- Cooling wall for the long side of a sealed transformer tank. It carries hollow fins, which also flex as the oil swells.
- Sheds about 4 kW to still air at some 300 W/m².
- Datum: the wall's inside face, flat against the tank. It closes an opening 900 high, and laps flat steel seats at least 60 high above and below.
- Header plates meet its two ends, 1149 apart.
- Room outward: 400.
- Square bars, 6.35 thick and 800 long, are seam-welded between the faces of each fin, centred 160 from the datum. The welding wheels reach in from outside, between the fins.
- Pressure: -0.34 to 0.35 bar, plus up to 0.08 bar from the oil's own height.
- Outdoors, painted. 400 a year.

4 kW at 300 W/m² asks for about 13 m². Twenty-two fins, 900 high and 330 deep, give 22 x 2 x 0.33 x 0.9 = 13.1 m². At a pitch of 50 there is 40 clear between them for the welding wheels.

The inner gap of 6.35 follows from the bars. They leave faces 165 wide, which bend at 0.035 x 165² / (2 x 1.52²) = 206 MPa at 0.35 bar. Sheet of 1.2 would reach 331 MPa, past the yield of S235. With the oil's height added I estimate 230 MPa in 1.52 sheet, since the bulging faces also carry in tension; a pressure test must confirm it. The two grooves drawn in each face, 1 deep, are left out by the corrugator and count for nothing here.

The wall is folded from coil in one piece, so only the fins' ends need welding shut. A flat rim of 18 above and below, and 45 at each side, takes the seams to the tank.

CAD program (CadQuery, mm):

```python
"""Long wall."""

import cadquery as cq

FIN_H = 900
FIN_DEPTH = 330
FIN_PITCH = 50
FIN_SHEET, FIN_GAP, FIN_NOSE = 1.52, 6.35, 3
FIN_W = FIN_GAP + 2 * FIN_SHEET
BEADS, BEAD_L, BEAD_W, BEAD_FLANK = (140, 235), 660, 28, 70  # grooves embossed in the fins' faces
BEAD_DEPTH = 1  # shallow, and left out by the corrugator, which has no embossing tool
LONG_FINS, LONG_EDGE, LONG_RIM = 22, 45, 18


def fin_body(width, depth, height):
    """The outside of a fin or its oil room, with the embossed grooves."""
    body = (
        cq.Workplane("XY")
        .box(width, depth, height, centered=(True, False, True))
        .edges("|Z and >Y")
        .fillet(FIN_NOSE - (FIN_W - width) / 2)
    )
    for side in (-1, 1):
        beads = (
            cq.Workplane(cq.Plane((side * width / 2, 0, 0), (0, 1, 0), (-side, 0, 0)))
            .pushPoints([(y, 0) for y in BEADS])
            .slot2D(BEAD_L, BEAD_W, 90)
            .extrude(BEAD_DEPTH, taper=BEAD_FLANK)
        )
        body = body.cut(beads)
    return body


count = LONG_FINS
edge = LONG_EDGE
rim = LONG_RIM

fin = fin_body(FIN_W, FIN_DEPTH, FIN_H).val()
room = fin_body(FIN_GAP, FIN_DEPTH - FIN_SHEET, FIN_H - 2 * FIN_SHEET).val()

places = cq.Workplane("XY").rarray(FIN_PITCH, 1, count, 1)
fins = places.eachpoint(lambda loc: fin.moved(loc))
rooms = places.eachpoint(lambda loc: room.moved(loc))

wall = (
    cq.Workplane("XY")
    .box((count - 1) * FIN_PITCH + FIN_W + 2 * edge, FIN_SHEET, FIN_H + 2 * rim, centered=(True, False, True))
    .union(fins)
    .cut(rooms)
)

result = wall
```
